In a robot's shoulder, a gear turns a crank across a 22 mm gap. One leg of the arm swings round the same axis and needs a bearing in that gap. This part fills it.

- Gear side: a flat steel face with a central recess 40 mm across and 5 deep.
- Crank side: a flat iron face 22 mm away, with the same recess.
- Nine M12 screws pass from gear to crank on a 76 mm circle, in three groups centred at 0°, 120° and 240°, each with screws at −33°, 0° and +33°. An 8 mm pin passes at 180° on the same circle.
- Bearing: 100 × 125 × 13 mm, between 3 and 16 mm from the gear's face. Its outer ring is pressed into the arm, and it is slid on from the crank's side.
- Torque up to 1,130 N m from the motor, reversing, and up to 2,060 N m in a collision.
- 300 a year.

The torque passes through two clamped faces, so the part is a solid disc of C45 turned from bar. Nine M12 at about 45 kN press on both faces: 9 × 45,000 × 0.15 × 0.038 = 2,300 N m, twice the motor's torque and 12% over a collision's. That friction of 0.15 needs clean faces: at 0.10 the joint holds 1,540 N m and slips in a collision, so all its faces are degreased before assembly. The nine holes are 13.5 mm, and the screws carry no shear. The 8 mm hole is reamed for the pin.

A 39.98 mm spigot, 4 mm long, on each side enters the recesses and keeps gear and crank on one axis. The recesses are 5 mm deep, so the flat faces meet first.

The bearing runs on a diameter of 99.98 mm. Its outer ring is the pressed one, so the inner ring gets 0.02 mm of play and can be slid on. A 107 mm rim, 3 mm wide at the gear's side, stops it. Outside the screw holes about 5 mm of steel remains under the bearing.

The part in CadQuery (millimetres):

```python
"""Crank spacer. The crank's face lies at z = 18 and the gear's at z = 40."""

import math
import cadquery as cq

LEAD_IN = 0.5
SLIDING_FIT = 0.02  # the play of the bearing's inner ring
MOTOR_Y = 114
OUTPUT_PCD = 76
OUTPUT_FACE = -74
OUTPUT_HOLE = 13.5
OUTPUT_DOWEL = 8
OUTPUT_ANGLES = [middle + aside for middle in (0, 120, 240) for aside in (-33, 0, 33)]
OUTPUT_Y = MOTOR_Y + OUTPUT_FACE
CRANK_HALF = 18


def circle(diameter, angles):
    """Points on a bolt circle."""
    return [(diameter / 2 * math.cos(math.radians(a)), diameter / 2 * math.sin(math.radians(a))) for a in angles]


def disc(diameter, z0, z1):
    return cq.Workplane("XY", origin=(0, 0, z0)).circle(diameter / 2).extrude(z1 - z0)


spigots = disc(39.98, 14, 44).edges("%CIRCLE").chamfer(LEAD_IN)
seat = disc(100 - SLIDING_FIT, CRANK_HALF, 37).edges("<Z").chamfer(LEAD_IN)
flange = disc(107, 37, OUTPUT_Y).edges("%CIRCLE").chamfer(LEAD_IN)

result = (
    seat.union(flange)
    .union(spigots)
    .copyWorkplane(cq.Workplane("XY", origin=(0, 0, OUTPUT_Y)))
    .pushPoints(circle(OUTPUT_PCD, OUTPUT_ANGLES))
    .hole(OUTPUT_HOLE)
    .copyWorkplane(cq.Workplane("XY", origin=(0, 0, OUTPUT_Y)))
    .pushPoints([(-OUTPUT_PCD / 2, 0)])
    .hole(OUTPUT_DOWEL)
)
```
